- Main piece of a bench vise: fixed jaw, guide for the moving jaw, and a 60 x 70 mm flat for light hammering.
- Datum: swivel axis; heights from the sole.
- Slide: 47.6 wide, 54.6 high, underside at 22.2 mm; its rear end is 139 mm behind the axis closed, 39 mm wide open.
- Jaw plate: 100 x 18 x 10 mm, face 59 mm forward, middle at 123 mm, M5 screws 50 mm apart.
- Nut under the slide: M12 x 45 bolts from below, 3 and 28 mm behind the axis, 20 mm into the nut.
- Base: 102 mm bore.
- M10 lock screws 45 mm to each side, 16 mm heads seated at 8.5 mm; their bars' short ends sweep a 12.6 mm radius at 32.5 mm.
- Loads: plate 11.8 kN, nut 13.9 kN; the slide presses 6.9 kN down in front, up behind.
- 4,000 a year, low cost.

A tunnel, ribs and a jaw in one piece call for a casting, and cost points to grey iron. It is sand cast round a core. The 48 x 55 mm tunnel is broached first and locates the later cuts.

The floor runs forward as a shelf. Its flat ends 80 mm from the axis, 23.5 mm past the rib toes, which keeps the bending at its root low. The tip runs on to 104 mm, falls away by up to 1.5 mm, and only leads the slide in.

The ribs' faces are 11 mm from the lock screws, too near for the bars, so panels are sunk between them to about 15.5 mm. The floor is 25 mm thick, which leaves 20 mm of each M12 bolt for the nut.

The spigot is 101.6 mm across. It is notched at the lock screws, whose 11 mm holes would otherwise leave a 0.3 mm sliver. The anvil is 75.5 x 86 mm, with 16.5 mm of iron over the tunnel.

The part in FreeCAD (millimetres):

```python
"""Body. The origin is on the swivel axis, 22 mm below the sole; x points forward and z up."""

import FreeCAD as App
import Part
from FreeCAD import Vector
import math

DRAFT, STOCK = 1, 2
EDGE_R, CORNER_R = 1.5, 3
JAW_W, JAW_LINE = 100, 59  # the plates meet at x = JAW_LINE
PLATE_T, PLATE_H, PLATE_Z = 10, 18, 145
LEDGE = PLATE_Z - PLATE_H / 2
BLOCK_BACK, BLOCK_NOSE = 21, 4.5  # the block that carries a plate, from the jaw line
BLOCK_Z0, BLOCK_Z1 = 128.5, 152.5
WING_Y, WING_Z0, WING_Z1 = 47, 105, 130  # each jaw flares from its neck to this half width
PLATE_SCREW_GAP = 50
PLATE_TAP, PLATE_DRILL = (5, 8.5), (4.2, 10)  # diameter and depth
TUNNEL_W, FLOOR, ROOF = 48, 44, 99
WALL_Y, RIB_Y, BODY_FRONT, VALLEY_Z = 29.5, 34, 41, 108
BODY_ARCH = [(38, 150, 3), (13, 132.5), (-4, VALLEY_Z, 5)]
BODY_WING = [(-9, 31), (BODY_FRONT, 45.5)]  # x and half width
ANVIL_X0, ANVIL_X1, ANVIL_W, ANVIL_Z0, ANVIL_Z1, ANVIL_CORNER = -88.5, -13, 86, 103, 115.5, 2
STRUT_TOP, STRUT_FOOT, STRUT_W = (-83, 106), (-22, 51), 11
RIB_TOP, RIB_TOE, RIB_W = (41.5, 100), (56.5, 36), 9
SHELF_X0, SHELF_X1, SHELF_Y, SHELF_TIP, SHELF_ROOT = -42, 104, 23.5, 38, 26
BEARING_END, LEAD_IN = 80, 1.5  # the slide bears near the shelf's root; the thin tip falls away and only leads it in
BLEND_R, BLEND_L = 12, 24  # from the shelf into the ribs
KEEL_X1, KEEL_Y, KEEL_TIP, KEEL_ROOT = 99, 13, 32.5, 21  # stiffens the shelf from below
FOOT_R0, FOOT_R1, FOOT_TOP = 61, 57, 33
SPIGOT_H, SPIGOT_PLAY, NOTCH_D = 3, 0.2, 20  # notched round the lock screws
FRONT = 122
NUT_BOLT_HOLE = 13
NUT_BOLT_X = (-3, -28)
BASE_H = 22
RIM_R = 66
BORE_R = 51
LOCK_Y = 45
LOCK_SEAT, LOCK_SEAT_D = 30.5, 18  # spot-faced into the foot
BOLT_HOLE = 11
plate_screws = (-PLATE_SCREW_GAP / 2, PLATE_SCREW_GAP / 2)
lock_spots = [(0, -LOCK_Y), (0, LOCK_Y)]
nut_bolts = [(x, 0) for x in NUT_BOLT_X]


def cut_away(part, x0, x1, y, z0, z1):
    """Removes the box from x0 to x1, -y to y and z0 to z1."""
    return part.cut(Part.makeBox(x1 - x0, 2 * y, z1 - z0, Vector(x0, -y, z0)))


def cut_to_width(part, x0, x1, width, z0):
    """Removes both sides of what lies from x0 to x1, above z0."""
    for y in (-1.5 * width, width / 2):
        part = part.cut(Part.makeBox(x1 - x0, width, 40, Vector(x0, y, z0)))
    return part


def blind_hole(thread, drill):
    """A thread, then the drilled hole, which ends in a 140 degree point; each is (diameter, depth), towards -x."""
    (d0, depth0), (d1, depth1) = thread, drill
    point = depth1 + d1 / 2 * math.tan(math.radians(20))
    profile = Part.makePolygon([
        Vector(0, 0, 0),
        Vector(0, d0 / 2, 0),
        Vector(-depth0, d0 / 2, 0),
        Vector(-depth0, d1 / 2, 0),
        Vector(-depth1, d1 / 2, 0),
        Vector(-point, 0, 0),
        Vector(0, 0, 0),
    ])
    return Part.Face(profile).revolve(Vector(0, 0, 0), Vector(1, 0, 0), 360)


def corners(x0, x1, z0, z1):
    return [(x0, z0), (x1, z0), (x1, z1), (x0, z1)]


def prism(points, extrusion):
    """A closed polygon, extruded."""
    return Part.Face(Part.makePolygon([*points, points[0]])).extrude(extrusion)


def arc_prism(points, tangent, extrusion):
    """A polygon closed by an arc that leaves the last point along a unit vector, extruded."""
    start, end = points[-1], points[0]
    chord = end - start
    length = chord.Length
    middle = start + (tangent * length + chord) * (length / (2 * (length + tangent.dot(chord))))
    arc = Part.Arc(start, middle, end).toShape()
    return Part.Face(Part.Wire([Part.makePolygon(points), arc])).extrude(extrusion)


def nearest_edge(shape, point):
    """The edge whose centre is nearest to a point."""
    return min(shape.Edges, key=lambda edge: (edge.CenterOfMass - point).Length)


def round_corner(before, corner, after, radius):
    """Start, middle and end of the arc that rounds a corner between straight lines."""
    u, w = (before - corner).normalize(), (after - corner).normalize()
    half = u.getAngle(w) / 2
    reach = radius / math.tan(half)
    return [
        corner + u * reach,
        corner + (u + w).normalize() * (radius / math.sin(half) - radius),
        corner + w * reach,
    ]


def arch_blend(arch, end, towards, blend_r):
    """Start, middle and end of the arc that blends an arch into the straight line from its end."""
    along = (towards - end).normalize()
    out = end - arch.Center
    normal = (out - along * out.dot(along)).normalize()
    # centre of the blend, and the direction from there to the arch's centre
    height = out.dot(normal) + blend_r
    reach = arch.Radius + blend_r
    centre = arch.Center + normal * height + along * math.sqrt(reach**2 - height**2)
    back = (arch.Center - centre).normalize()
    return [
        centre + back * blend_r,
        centre + (back - normal).normalize() * blend_r,
        centre - normal * blend_r,
    ]


def side_edges(outline, arch):
    """The edges of a side outline with its corners rounded, closed by an arch if it has one."""
    points = [Vector(p[0], 0, p[1]) for p in (*outline, *arch[::2])]
    turns = []
    for i, p in enumerate(outline):
        if len(p) == 3:
            turns.append(round_corner(points[i - 1], points[i], points[(i + 1) % len(points)], p[2]))
        else:
            turns.append([points[i]])
    if arch:
        top, crown, foot = [Vector(p[0], 0, p[1]) for p in arch]
        circle = Part.Circle(top, crown, foot)
        upper = arch_blend(circle, top, points[len(outline) - 1], arch[0][2])
        lower = arch_blend(circle, foot, points[0], arch[2][2])
        turns = [lower, *turns, upper[::-1]]
        edges = [Part.Arc(upper[0], crown, lower[0]).toShape()]
    else:
        edges = [Part.LineSegment(turns[-1][-1], turns[0][0]).toShape()]
    for i, turn in enumerate(turns):
        if i > 0:
            edges.append(Part.LineSegment(turns[i - 1][-1], turn[0]).toShape())
        if len(turn) == 3:
            edges.append(Part.Arc(*turn).toShape())
    return edges


def drafted(outline, y, edge_r=0, arch=()):
    """A side outline, closed by an arch if it has one, drawn out to -y with draft from the parting plane."""
    side = side_edges(outline, arch)
    inset = y * math.tan(math.radians(DRAFT))
    out = Vector(0, -y, 0)

    def inward(edge, parameter):
        return Vector(0, -1, 0).cross(edge.tangentAt(parameter))

    # where the edges start, on the parting plane and at -y
    near, far = [], []
    for i, edge in enumerate(side):
        n0 = inward(side[i - 1], side[i - 1].LastParameter)
        n1 = inward(edge, edge.FirstParameter)
        start = edge.valueAt(edge.FirstParameter)
        near.append(start)
        far.append(start + (n0 + n1) * (inset / (1 + n0.dot(n1))) + out)

    faces, far_side = [], []
    for i, edge in enumerate(side):
        p0, q0 = near[i], far[i]
        p1, q1 = near[(i + 1) % len(side)], far[(i + 1) % len(side)]
        if isinstance(edge.Curve, Part.Circle):
            first, last = edge.FirstParameter, edge.LastParameter
            half = (first + last) / 2
            middle = edge.valueAt(half) + inward(edge, half) * inset + out
            slope = Part.LineSegment(p0, q0).toShape()
            faces.append(slope.revolve(edge.Curve.Center, edge.Curve.Axis, math.degrees(last - first)))
            far_side.append(Part.Arc(q0, middle, q1).toShape())
        else:
            faces.append(Part.Face(Part.makePolygon([p0, p1, q1, q0, p0])))
            far_side.append(Part.LineSegment(q0, q1).toShape())
    faces += [Part.Face(Part.Wire(side)), Part.Face(Part.Wire(far_side))]

    shell = Part.makeCompound(faces)
    shell.sewShape()
    piece = Part.makeSolid(shell)
    if edge_r:
        piece = piece.makeFillet(edge_r, [e for e in piece.Edges if e.CenterOfMass.y < 0.01 - y])
    return piece


def horn():
    """The fixed jaw's arched back: a side outline, flared from the neck and tapered in plan."""
    far = 200
    rear_x, low = STRUT_FOOT[0] - 8, ROOF - 9
    valley = [(ANVIL_X1 + 1, VALLEY_Z, CORNER_R), (ANVIL_X1 - 2, ANVIL_Z1 - 1)]
    rear = [(rear_x, ANVIL_Z1 - 1), (rear_x, low)]
    front = [
        (BODY_FRONT + 0.5, low),
        (BODY_FRONT + 0.5, BLOCK_Z0 - 6, 6),
        (BODY_FRONT + 6, BLOCK_Z0 + 2),
        (BODY_FRONT, BLOCK_Z1 + 2),
    ]
    flare = arc_prism(
        [
            Vector(-far, -WING_Y, WING_Z1),
            Vector(-far, -WING_Y, far),
            Vector(-far, 0, far),
            Vector(-far, 0, 0),
            Vector(-far, -WALL_Y, 0),
            Vector(-far, -WALL_Y, WING_Z0),
        ],
        Vector(0, 0, 1),
        Vector(2 * far, 0, 0),
    )
    (x0, y0), (x1, y1) = BODY_WING
    plan = prism(
        [
            Vector(-far, 0, 0),
            Vector(-far, -y0, 0),
            Vector(x0, -y0, 0),
            Vector(x1, -y1, 0),
            Vector(far, -y1, 0),
            Vector(far, 0, 0),
        ],
        Vector(0, 0, far),
    )
    back = drafted(valley + rear + front, WING_Y + 1, arch=BODY_ARCH).common(flare).common(plan)
    # the upper side edge of the arch
    return back.makeFillet(EDGE_R, [nearest_edge(back, Vector(19, -39, 137))])


def walls():
    """The tunnel's walls, between the ribs and the struts."""
    (toe_x, toe_z), (strut_x, strut_z), (tip_x, tip_z) = RIB_TOE, STRUT_FOOT, STRUT_TOP
    return prism(
        [
            Vector(tip_x + 3, 0, tip_z + 1),
            Vector(strut_x + 3, 0, strut_z),
            Vector(strut_x + 3, 0, SHELF_ROOT),
            Vector(toe_x - 12, 0, SHELF_ROOT),
            Vector(toe_x - 4, 0, toe_z),
            Vector(BODY_FRONT - 0.5, 0, ROOF - 1),
            Vector(ANVIL_X1 - 1, 0, tip_z + 1),
        ],
        Vector(0, -WALL_Y, 0),
    )


def jaw_block():
    """The block behind the fixed jaw's plate, as cast."""
    back, nose = JAW_LINE - BLOCK_BACK, JAW_LINE - BLOCK_NOSE
    return drafted(corners(back, nose, BLOCK_Z0, BLOCK_Z1 + STOCK + 1), JAW_W / 2 + STOCK)


def machine_jaw(part):
    """Top, ends, plate seat and screw holes of the jaw block."""
    seat, x0, x1 = JAW_LINE - PLATE_T, JAW_LINE - BLOCK_BACK - 5, JAW_LINE + BLOCK_BACK + 5
    part = cut_away(part, x0, x1, JAW_W, BLOCK_Z1, BLOCK_Z1 + 10)
    part = cut_away(part, seat, JAW_LINE, JAW_W, LEDGE, BLOCK_Z1)
    part = cut_to_width(part, x0, x1, JAW_W, BLOCK_Z0 - 1)
    for y in plate_screws:
        part = part.cut(blind_hole(PLATE_TAP, PLATE_DRILL).translated(Vector(seat, y, PLATE_Z)))
    return part


def ribbed_sides():
    """The tunnel's sides out to the ribs, with a sunk panel between the ribs and a sunk window over the anvil's strut."""
    (rib_x, rib_z), (toe_x, _), (strut_x, strut_z), (tip_x, tip_z) = RIB_TOP, RIB_TOE, STRUT_FOOT, STRUT_TOP
    low, high = FOOT_TOP - 0.7, tip_z + 10
    panel = [(ANVIL_X1, low, 4), (toe_x - RIB_W, low, 4), (rib_x - RIB_W - 5, high), (ANVIL_X1 - 1, high)]
    window = [(strut_x, strut_z + STRUT_W, CORNER_R), (strut_x, high), (tip_x + 1, high)]
    sides = drafted(
        [
            STRUT_TOP,
            (*STRUT_FOOT, 6),
            (strut_x, BASE_H),
            (toe_x - 12, BASE_H),
            (*RIB_TOE, 10),
            (*RIB_TOP, CORNER_R),
            (0, rib_z, CORNER_R),
            (ANVIL_X1 + 4, tip_z),
        ],
        RIB_Y,
        EDGE_R,
    )
    for outline in (panel, window):
        pocket = drafted(outline, 6, 2.5).mirror(Vector(0, 0, 0), Vector(0, 1, 0))
        sides = sides.cut(pocket.translated(Vector(0, -(WALL_Y + 5.9), 0)))
    # one edge of each rim; the rest of the rim is tangent to it
    panel_rim = nearest_edge(sides, Vector((ANVIL_X1 + toe_x - RIB_W) / 2, -RIB_Y, low))
    window_rim = nearest_edge(sides, Vector(strut_x, -RIB_Y, tip_z - 20))
    return sides.makeFillet(1.2, [panel_rim, window_rim])


def shelf():
    """The tunnel's floor and the front shelf as cast. The shelf widens at its root and sweeps up into the ribs."""
    toe_x, _ = RIB_TOE
    root, floor = toe_x - 8, FLOOR + STOCK + 0.5
    plan = arc_prism(
        [
            Vector(root - 1, -RIB_Y, 0),
            Vector(root - 1, 0, 0),
            Vector(FRONT, 0, 0),
            Vector(FRONT, -SHELF_Y, 0),
            Vector(toe_x + BLEND_L, -SHELF_Y, 0),
        ],
        Vector(-1, 0, 0),
        Vector(0, 0, ROOF),
    )
    ledge = drafted(
        [
            (root, SHELF_ROOT),
            (SHELF_X1 - 2, SHELF_TIP, 2),
            (SHELF_X1, FLOOR - LEAD_IN),
            (toe_x - 1, FLOOR, BLEND_R),
            (root, FLOOR + BLEND_L),
        ],
        RIB_Y + 1,
    ).common(plan)
    underside = min(ledge.Faces, key=lambda face: face.CenterOfMass.z)
    ledge = ledge.makeFillet(EDGE_R, [min(underside.Edges, key=lambda edge: edge.CenterOfMass.y)])
    # the floor, with stock for the broach as far as the slide bears, and the keel
    bed = drafted(
        [
            (SHELF_X0, SHELF_ROOT),
            (root, SHELF_ROOT),
            (BEARING_END + 8, FLOOR - 3),
            (BEARING_END - 6, floor),
            (SHELF_X0, floor),
        ],
        SHELF_Y - 0.5,
        EDGE_R,
    )
    keel = drafted(
        [(root, KEEL_ROOT), (KEEL_X1 - 2, KEEL_TIP, CORNER_R), (KEEL_X1, FLOOR - 3), (root, FLOOR - 3)],
        KEEL_Y,
        EDGE_R,
    )
    return ledge.fuse(bed).fuse(keel)


def round_foot():
    """The foot as cast; its sole and top have draft from the parting plane."""
    sole = BASE_H - SPIGOT_H - STOCK
    cone = Part.makeCone(FOOT_R0, FOOT_R1, FOOT_TOP - sole + 2, Vector(0, 0, sole - 1), Vector(0, 0, 1))
    foot = drafted(corners(-RIM_R, RIM_R, sole - 0.5, FOOT_TOP), RIM_R).common(cone)
    top = max(foot.Faces, key=lambda face: face.CenterOfMass.z)
    return foot.makeFillet(EDGE_R, [min(top.Edges, key=lambda edge: edge.CenterOfMass.y)])


def cast_body():
    """The body with its machining stock, before the tunnel is cored."""
    # anvil, with its front corners broken
    anvil_y = ANVIL_W / 2 + STOCK
    anvil = drafted(corners(ANVIL_X0, ANVIL_X1, ANVIL_Z0, ANVIL_Z1 + STOCK + 1), anvil_y)
    front_corner = nearest_edge(anvil, Vector(ANVIL_X1, -anvil_y, (ANVIL_Z0 + ANVIL_Z1) / 2))
    anvil = anvil.makeChamfer(ANVIL_CORNER + STOCK, [front_corner])
    half = horn()
    for piece in (walls(), ribbed_sides(), shelf(), round_foot(), anvil, jaw_block()):
        half = half.fuse(piece)
    return half.fuse(half.mirror(Vector(0, 0, 0), Vector(0, 1, 0)))


body = cast_body()
body = cut_away(body, ANVIL_X0, SHELF_X1 + 1, TUNNEL_W / 2, FLOOR, ROOF)
body = machine_jaw(body)

# anvil
body = cut_away(body, ANVIL_X0 - 1, ANVIL_X1 + 1, ANVIL_W, ANVIL_Z1, ANVIL_Z1 + 10)
body = cut_to_width(body, ANVIL_X0 - 1, ANVIL_X1 + 1, ANVIL_W, ANVIL_Z0 - 1)

# sole and spigot
body = cut_away(body, -RIM_R, RIM_R, RIM_R, 0, BASE_H)
spigot_z = BASE_H - SPIGOT_H
spigot = Part.makeCylinder(BORE_R - SPIGOT_PLAY, SPIGOT_H, Vector(0, 0, spigot_z))
for x, y in lock_spots:
    spigot = spigot.cut(Part.makeCylinder(NOTCH_D / 2, SPIGOT_H, Vector(x, y, spigot_z)))
    corner = Vector(x - NOTCH_D / 2, min(y, 1.5 * y), spigot_z)
    spigot = spigot.cut(Part.makeBox(NOTCH_D, LOCK_Y / 2, SPIGOT_H, corner))
body = body.fuse(spigot)

# seats and holes of the lock screws, and holes of the nut's bolts
for x, y in lock_spots:
    body = body.cut(Part.makeCylinder(BOLT_HOLE / 2, FLOOR, Vector(x, y, 0)))
    body = body.cut(Part.makeCylinder(LOCK_SEAT_D / 2, 10, Vector(x, y, LOCK_SEAT)))
for x, y in nut_bolts:
    body = body.cut(Part.makeCylinder(NUT_BOLT_HOLE / 2, FLOOR, Vector(x, y, 0)))

result = body.removeSplitter()
Part.show(result)
```
